This body of a three-jaw pneumatic gripper, 94 mm across, holds a piston at one end and a jaw-driving wedge at the other. Heights count from the gripper's mounting face: a cover ends at 8 mm and its 60 mm sealing spigot at 14, the aluminium piston is 16 mm high with 12 mm of stroke and a 14 mm rod, a spring round the rod presses from the piston on this body with up to 320 N on a 34.5 mm circle, the wedge's 58 mm collar sinks to 47 mm, and the gripper's head, with a 66 mm recess, sits at 68 mm. On a 76 mm circle pass three M5 screws (105, 225, 345 degrees) and two M6 bolts (75, 255), with a 6 mm dowel for the head at 135; two M5 air fittings and an M5 × 0.5 sensor, the latter at 56.5 mm, face 270 degrees. Air is at 6 bar, coolant gets into the wedge's end, and 300 are made a year.

Two rooms on one axis, with a sealed rod between them, call for turning. The blank is 6061-T6 bar, bored from both ends, then drilled on the mill, hard-anodised and painted. In bare bores the aluminium piston and rod would gall and wear the O-rings, so both bores are hard-anodised, 0.03 mm thick, and masked from the paint. Their drawn sizes hold after the coat; half of it grows inward, so they are first bored 0.03 mm wider. The rod's O-ring sits in this body and slides on the rod, so the piston's designer is asked for the same coat on piston and rod, again with their drawn sizes holding after it.

The piston's bore is 60 mm and runs from 8 to 42 mm: 6 for the cover's spigot, 12 of stroke and 16 of piston. A partition 4.5 mm thick follows, with the rod's O-ring in a groove. As a clamped disc at 6 bar it sees about 0.75 × 0.6 × 30² / 4.5² = 20 N/mm². The spring adds 1.5 × 320 / (π × 4.5²) × (1 − 17.25² / 30²) = 5, and the 25 together are far below the alloy's yield of about 240. The wedge's room is 60 mm wide as well, and its floor at 46.5 mm leaves 0.5 mm under the collar.

The 17 mm wall is there for the long screws. An M6 clearance hole on the 76 mm circle leaves 4.7 mm to the bore.

A 66 mm rim 2.5 mm high centres the head. Two 3 mm drains open just above the wedge room's floor, so coolant can leave at either side.

CAD program (FreeCAD, mm):

```python
"""Gripper cylinder."""

import math
import FreeCAD as App
import Part
from FreeCAD import Vector

GAP = 0.2  # between the floor of the wedge's room and the drains
SLIP, RUN = 0.04, 0.1  # off the diameter of the head's rim, and added to that of the rod's bore
PITCH = {3: 0.5, 4: 0.7, 5: 0.8, 6: 1, 8: 1.25, 10: 1.5, 12: 1.75, 16: 2}
CLEAR = {3: 3.4, 4: 4.5, 5: 5.5, 6: 6.6, 8: 9, 10: 11, 12: 13.5, 16: 18}
SQUEEZED = 0.8
DOWEL = 6
DOWEL_DEPTH = 7
GRIP_D = 94
GRIP_COVER = 8
GRIP_CYLINDER = 68
GRIP_CIRCLE = 76
GRIP_TURN = 15
PISTON_D, PISTON_H, ROD_D, STROKE, CHAMBER_LOW, PARTITION = 60, 16, 14, 12, 14, 4.5
SENSOR_D = 5
SENSOR_Z = 56.5
HEAD_PILOT = (66, 2.5)
HEAD_DOWEL_TURN = 135
GRIP_DRAIN = 3
ROD_RING = (14, 1.5)
WEDGE_ROOM = 60
X, Y, Z = Vector(1, 0, 0), Vector(0, 1, 0), Vector(0, 0, 1)


def circle_of(z, across, count, start=0):
    """Points on a bolt circle."""
    turns = [math.radians(start + 360 * k / count) for k in range(count)]
    return [Vector(across / 2 * math.cos(t), across / 2 * math.sin(t), z) for t in turns]


def turn(profile):
    """Revolves corners (radius, height) about the z axis."""
    corners = [Vector(r, 0, z) for r, z in profile]
    face = Part.Face(Part.makePolygon(corners + corners[:1]))
    return face.revolve(Vector(0, 0, 0), Z, 360)


def stepped(outside, inside, lead):
    """The profile of a turned piece from its steps (diameter, from, to), with a lead-in on every outer corner whose sides are long enough."""
    wall = [(d / 2, z) for d, *ends in outside for z in ends]
    bore = [(d / 2, z) for d, *ends in inside for z in ends]
    points = [Vector(r, z, 0) for r, z in dict.fromkeys(wall + bore[::-1])]
    profile = []
    for a, b, c in zip(points[-1:] + points, points, points[1:] + points[:1]):
        outer = (b - a).cross(c - b).z > 0 and min((b - a).Length, (c - b).Length) > 2 * lead
        profile += [b + (a - b).normalize() * lead, b + (c - b).normalize() * lead] if outer else [b]
    return [(p.x, p.y) for p in profile]


def grooved(d, low, high, nominal, cord):
    """Steps of a bore with the groove of an O-ring that seals on the diameter `nominal`."""
    middle, width = (low + high) / 2, round(1.3 * cord, 1)
    floor = nominal + 2 * SQUEEZED * cord
    return [(d, low, middle - width / 2), (floor, middle - width / 2, middle + width / 2), (d, middle + width / 2, high)]


def drilled(d, depth, way, points, over=0):
    """Round tools from the side `way`: from `over` above each point to `depth` below it."""
    return [Part.makeCylinder(d / 2, over + depth, p + way * over, way * -1) for p in points]


def tapped(d, depth, way, points):
    """Blind threads, with a deeper core hole."""
    return drilled(d, depth, way, points) + drilled(d - PITCH[d], depth + 2 * PITCH[d], way, points)


GRIP_BOLTS = circle_of(GRIP_CYLINDER, GRIP_CIRCLE, 2, 90 - GRIP_TURN)
CHAMBER_TOP = CHAMBER_LOW + PISTON_H + STROKE
TIE_RODS = circle_of(GRIP_CYLINDER, GRIP_CIRCLE, 3, -GRIP_TURN)
HEAD_DOWEL = circle_of(GRIP_CYLINDER, GRIP_CIRCLE, 1, HEAD_DOWEL_TURN)
AIR_PORTS = [Vector(0, 1 - GRIP_D / 2, z) for z in (CHAMBER_LOW + 2, CHAMBER_TOP - 2)]
SENSOR_AT = Vector(0, 0.5 - GRIP_D / 2, SENSOR_Z)
WEDGE_FLOOR, PILOT_TOP = CHAMBER_TOP + PARTITION, GRIP_CYLINDER + HEAD_PILOT[1]
# The bores of piston and rod are hard-anodised, 0.03 thick, and free of paint; their sizes here hold after the coat
CYLINDER = stepped([(GRIP_D, GRIP_COVER, GRIP_CYLINDER), (HEAD_PILOT[0] - SLIP, GRIP_CYLINDER, PILOT_TOP)],
                   [(PISTON_D, GRIP_COVER, CHAMBER_TOP), *grooved(ROD_D + RUN, CHAMBER_TOP, WEDGE_FLOOR, *ROD_RING), (WEDGE_ROOM, WEDGE_FLOOR, PILOT_TOP)], 0.8)

CYLINDER_DRAINS = []
for way in (X, X * -1):
    at = way * (GRIP_D / 2) + Z * (WEDGE_FLOOR + GRIP_DRAIN / 2 + GAP)
    CYLINDER_DRAINS += drilled(GRIP_DRAIN, (GRIP_D - WEDGE_ROOM) / 2 + 0.5, way, [at])

FRONT = Y * -1
CYLINDER_CUTS = [
    *drilled(CLEAR[5], GRIP_CYLINDER - GRIP_COVER, Z, TIE_RODS),  # tie screws
    *drilled(CLEAR[6], GRIP_CYLINDER - GRIP_COVER, Z, GRIP_BOLTS),  # gripper bolts
    *drilled(DOWEL, DOWEL_DEPTH, Z, HEAD_DOWEL),  # dowel of the head
    *drilled(12, 0, FRONT, AIR_PORTS, over=2),  # spot faces of the ports
    *drilled(2.5, (GRIP_D - PISTON_D) / 2, FRONT, AIR_PORTS),  # air passages
    *tapped(5, 6, FRONT, AIR_PORTS),  # air ports
    *drilled(10, 0, FRONT, [SENSOR_AT], over=2),  # spot face of the sensor
    *drilled(SENSOR_D, (GRIP_D - WEDGE_ROOM) / 2, FRONT, [SENSOR_AT]),  # sensor
]


def make_gripper_cylinder():
    cylinder = turn(CYLINDER)
    for tool in CYLINDER_CUTS + CYLINDER_DRAINS:
        cylinder = cylinder.cut(tool)
    return cylinder


result = make_gripper_cylinder()
Part.show(result)
```
